- We need 20,000 a year of the piece by which a tool balancer hangs from its gantry, one for each reel.
- Gantry side: a hook of 6 mm round steel. It must not slip out sideways. Its seat may lie up to 45 mm above the reel's lug.
- Reel side, measured inwards from the lug's outer face: a plastic wall 4.5 mm thick with a 4.2 mm hole, a 0.5 mm washer, then an M4 lock nut that ends at 10 mm. A 1.5 mm spring pin, 8 mm long, crosses the axis at 10.9 mm and keeps the nut from unscrewing. A rib closes the room at 13.9 mm.
- Motion: the reel swivels about the hole's axis.
- Load: a brief 490 N pull on the tool plus the reel's 13 N, about 500 N, in line with the hole. Nothing may part.
- Dry, dusty halls, −10 to 50 °C.

One piece of wire can be both eye and bolt. I use 3.6 mm bolt steel, 23MnB4. An M4 thread is rolled from a blank of about 3.5 mm, so the tail is first squeezed down by 0.1 mm through a die; neither end needs turning.

The eye is bent to a 5.4 mm centre-line radius, which leaves 7.2 mm clear for the 6 mm hook. A neck bend of 4 mm radius brings its centre back onto the shank's axis. The eye's end stops 1.9 mm short of the neck, too narrow for the hook to escape.

An open eye carries the pull on one side, so it bends: 500 x 5.4 / 4.58 mm³ = 590 MPa, and about a third more inside so tight a curve. Soft wire would open. Hardened to 38 HRC, roughly 1200 MPa, it stays shut. After plating it is baked, since hydrogen can crack steel this hard.

The 10 mm of thread runs through the nut and washer. The tail ends 13.5 mm inside the lug's face, just short of the rib, with the pin's hole drilled 2.6 mm from its end.

The model, in CadQuery:

```python
"""Hanger.

x runs outwards from the tail's end, which lies 13.5 mm inside the lug's outer face.
HANGER_X (the eye's centre) and HANGER_TAIL are measured from the reel's axis, 56.5 mm inside that face.
"""

from math import acos, cos, degrees, radians, sin
import cadquery as cq

HANGER_WIRE, HANGER_R, HANGER_NECK, HANGER_X, HANGER_WRAP = 3.6, 5.4, 4, 66.5, 305  # the eye's end stops short of the neck
HANGER_TAIL = 43
HANGER_M = 4
HANGER_THREAD = 10
PIN_D = 1.5
PIN_L = 8
PIN_AT = 2.6
NECK_ANGLE = degrees(acos(HANGER_NECK / (HANGER_NECK + HANGER_R)))

EYE_X = HANGER_X - HANGER_TAIL
NECK_X = EYE_X - (HANGER_NECK + HANGER_R) * sin(radians(NECK_ANGLE))


def on_neck(angle):
    """A point of the neck's centre line, by the angle turned since the straight."""
    a = radians(angle)
    return NECK_X + HANGER_NECK * sin(a), HANGER_NECK * (cos(a) - 1)


def on_eye(angle):
    """A point of the eye's centre line, by the angle turned since the neck."""
    a = radians(270 - NECK_ANGLE + angle)
    return EYE_X + HANGER_R * cos(a), HANGER_R * sin(a)


path = (
    cq.Workplane("XY")
    .moveTo(0, 0)
    .lineTo(NECK_X, 0)
    .threePointArc(on_neck(NECK_ANGLE / 2), on_neck(NECK_ANGLE))
    .threePointArc(on_eye(HANGER_WRAP / 2), on_eye(HANGER_WRAP))
)
wire = cq.Workplane("YZ").circle(HANGER_WIRE / 2).sweep(path)
thread = cq.Workplane("YZ").circle(HANGER_M / 2).extrude(HANGER_THREAD)
pin = cq.Workplane("XZ", origin=(PIN_AT, 0, 0)).circle(PIN_D / 2).extrude(PIN_L / 2, both=True)

result = wire.union(thread).cut(pin)
```
